An equipment shelf on a machine column has two arms of 40 mm square tube, whose facing sides are 380 mm apart, and this part joins them near the column and carries the rear edge of a 2 mm sheet tray. The tray lies level with the tops of the arms and is held by two M4 screws, 140 mm either side of the middle, which reach 6 mm below its sheet; the shelf carries 500 N, which may all stand at this edge. It is used indoors, on 20 machines a year.

The same 40 mm square tube as the arms makes the tops level without packing, so I saw a 380 mm length with two square ends that butt against the arms for welding.

The wall is 4 mm. That gives the M4 screws one diameter of thread, with more than five turns. The two holes go through the top wall only and are tapped after the shelf is welded, so they fit the tray even if the frame has moved a little.

Strength isn't in question. With all 500 N at mid-span the moment is 500 x 0.38 / 4 = 48 N m, or about 8 MPa in this section. S355 is the grade in which the tube is stocked.

The model, in CadQuery:

```python
"""Shelf back rail."""

import cadquery as cq

SHELF_ARM_Y = 210
TUBE_W = 40
TUBE_WALL = 4
TUBE_R = 6
SHELF_RAIL_HOLES = (-140, 140)
SHELF_TRAY_THREAD = 4


def rounded_bar(length, width, height, radius):
    return cq.Workplane("XY").box(length, width, height).edges("|X").fillet(radius)


length = 2 * (SHELF_ARM_Y - TUBE_W / 2)
bore = TUBE_W - 2 * TUBE_WALL

tube = rounded_bar(length, TUBE_W, TUBE_W, TUBE_R).cut(
    rounded_bar(length, bore, bore, TUBE_R - TUBE_WALL)
)

# holes along the top wall
holes = (
    cq.Workplane("XY")
    .pushPoints([(x, 0) for x in SHELF_RAIL_HOLES])
    .circle(SHELF_TRAY_THREAD / 2)
    .extrude(TUBE_W)
)

result = tube.cut(holes)
```
